The magnet of our balance's weighing cell is open at the top, just under a sensitive lever. We want it closed, to hold back stray field, but only after the fitter has seen that the coil hangs free. By then the coil is already fixed to the lever.

Datum is the magnet pot's rim, on its axis. The rim is 40 mm across outside and 30 mm inside. It has three M3 threads 17.5 mm from the axis: one to the left, the others 35° either side of right. The coil's neck, 10 mm across, rises through the middle and moves 0.1 mm up and down. The lever is 18 mm wide and its underside is 4.5 mm above the rim. The window round the pot is 44 mm long, front to rear, and open to left and right.

We need 4,000 a year and have no money for press tools. Room air, 10 to 30 °C.

With the neck already in place, a closed ring could not be fitted. This is a flat disc with a slot from its centre to the right edge, so it slides in from the left, between pot and lever. The slot is 12 mm wide and leaves 1 mm either side of the neck.

The sheet is steel DC01, since a non-magnetic cover would let the stray field through. At 1.5 mm it leaves 3 mm below the lever, enough to pass it in. Nickel plating protects it, cut edges included. A laser cuts the outline and holes without a tool.

The disc is 42 mm across, so it covers the rim except at the slot, and still has 1 mm at each end of the window. Three 3.4 mm holes match the pot's threads. All three screws lie beside the 18 mm lever, where a key reaches them from above. About 2.3 mm of sheet remains between the slot and the two nearest holes.

The part in OpenSCAD (millimetres):

```openscad
// Magnet cover. It slides on last, when the coil has been seen to hang free.

$fn = 96;

eps = 0.01;

POT_D = 40;
POT_BORE = 30;
LID_T = 1.5;
LID_SLOT = 12;
LID_SCREWS = [for (a = [35, -35, 180]) (POT_D + POT_BORE) / 4 * [cos(a), sin(a)]];

module slot() {
    hull()
        for (x = [0, POT_D])
            translate([x, 0, -eps])
                cylinder(d = LID_SLOT, h = LID_T + 2 * eps);
}

module cover() {
    difference() {
        cylinder(r = POT_D / 2 + 1, h = LID_T, $fn = 192);
        slot();
        for (p = LID_SCREWS)
            translate([p[0], p[1], -eps])
                cylinder(r = 1.7, h = LID_T + 2 * eps);
    }
}

cover();
```
